In a battery drawer six AA cells lie side by side in series. This part joins the plus of one cell to the minus of its neighbour. Five per product, 15,000 a year.

Datum: drawer floor, at the end wall.

- Cells: 15 mm apart, axes 7.15 mm above the floor.
- On the minus side a conical spring with an 8 mm foot is soldered on. It presses with up to 8.4 N.
- The wall is 16.5 mm high. Plastic blocks 10 mm high stand against it between the cells, leaving 10.7 mm clear at each cell. Lips on the blocks leave a slot 0.35 mm deep.
- The floor is 1.4 mm thick, with a slot of 3.3 × 1 mm below each cell and 1.6 mm of free height underneath.
- Current: about 0.45 A, 2 A for moments.
- The part must stay put when cells are pushed out.

The slot takes 0.3 mm sheet, so this is a flat stamping with two legs. Each leg is 10.4 mm wide and slides down between the blocks, behind their lips. The legs join above 10.3 mm, where the blocks end, and the plate is 14 mm high, below the wall's top.

A tab 3 mm wide runs from each leg through the floor and is folded under it after fitting. It takes less than the 1.6 mm of free height, and it stops the plate lifting when a cell is pushed out.

DC01 steel folds without cracking, and nickel plating keeps the contact clean and takes solder. The joining strip is 3.7 × 0.3 mm, and over its short length steel drops only a few millivolts at 2 A, so brass would gain nothing. At 15,000 a year a blanking tool is the cheap way. The corners are rounded so that the plate starts easily behind the lips.

The part in build123d (millimetres):

```python
"""Bridge contact."""

from math import radians, tan
from build123d import *

GRID = 8
HOLE = 4.2  # default in outline(); this part has no holes
SHEET = 1.5
CELL_PITCH = 15
CONTACT_T, CONTACT_W, CONTACT_H, TAB_W, TAB_L = 0.3, 10.4, 14, 3, 4
LIP_H = 10
TRAY_WALL = 1.4


def outline(plane, corners, holes=(), d=HOLE):
    """A flat shape from its corners (x, y) or (x, y, radius), with round holes."""
    clockwise = sum(a[0] * b[1] - a[1] * b[0] for a, b in zip(corners, [*corners[1:], corners[0]])) < 0
    with BuildSketch(plane) as sketch:
        with BuildLine():
            Polyline(*[c[:2] for c in corners[::-1 if clockwise else 1]], close=True)
        make_face()
        for x, y, radius in (c for c in corners if len(c) == 3):
            fillet(sketch.vertices().sort_by_distance((x, y, 0))[0], radius)
        if holes:
            with Locations(*holes):
                Circle(d / 2, mode=Mode.SUBTRACT)
    return sketch.sketch


def both_sides(half):
    """The corners of an outline that is symmetric about its y axis."""
    return [*half, *((-c[0], *c[1:]) for c in reversed(half))]


def row(count, first=None, pitch=GRID):
    first = -(count - 1) * pitch / 2 if first is None else first
    return [first + k * pitch for k in range(count)]


def setback(angle=90, thick=SHEET, radius=SHEET):
    """From the sharp outer corner of a bend to where the sheet is flat again."""
    return (radius + thick) * tan(radians(angle / 2))


def bend(face, corner, toward, span, angle=90, thick=SHEET, radius=SHEET):
    """Adds a bend to the sheet whose outer side is face, and gives the outer side of the flange.

    corner lies on the sharp outer edge, toward is the way out over it, span its reach along that edge.
    On the flange, x runs along the edge and y away from it.
    """
    out = face.x_dir * toward[0] + face.y_dir * toward[1]
    edge = Plane(face.from_local_coords(corner), x_dir=out.cross(face.z_dir), z_dir=face.z_dir)
    start = -setback(angle, thick, radius)
    with BuildSketch(Plane(edge.from_local_coords((sum(span) / 2, start, thick / 2)), x_dir=edge.x_dir, z_dir=out)) as section:
        Rectangle(span[1] - span[0], thick)
    revolve(section.sketch, Axis(edge.from_local_coords((0, start, radius + thick)), edge.x_dir), angle)
    return Plane(edge.origin, x_dir=edge.x_dir, z_dir=edge.z_dir.rotate(Axis((0, 0, 0), edge.x_dir), angle))


cells = 2
folded = True

face = Plane((0, 0, 0), x_dir=(1, 0, 0), z_dir=(0, 1, 0))  # its y is down
legs, leg, tab, start = row(cells, pitch=CELL_PITCH), CONTACT_W / 2, TAB_W / 2, setback(90, CONTACT_T, CONTACT_T)
corner, arch = TRAY_WALL + CONTACT_T, -LIP_H - 0.3
tip = (corner - start,) if folded else (corner + TAB_L - 2 * start + radians(90) * 1.5 * CONTACT_T, 0.5)
corners = [(legs[-1] + leg, -CONTACT_H, 1), (legs[0] - leg, -CONTACT_H, 1)]
for x in legs:
    corners += [(x - leg, arch, 0.5)] * (x != legs[0])
    corners += [(x - leg, 0, 0.5), (x - tab, 0), (x - tab, *tip), (x + tab, *tip), (x + tab, 0), (x + leg, 0, 0.5)]
    corners += [(x + leg, arch, 0.5)] * (x != legs[-1])
with BuildPart() as contact:
    extrude(outline(face, corners), CONTACT_T)
    for x in legs * folded:
        fold = bend(face, (x, corner), (0, 1), (-tab, tab), 90, CONTACT_T, CONTACT_T)
        extrude(outline(fold, both_sides([(tab, start), (tab, TAB_L, 0.5)])), CONTACT_T)

result = contact.part
```
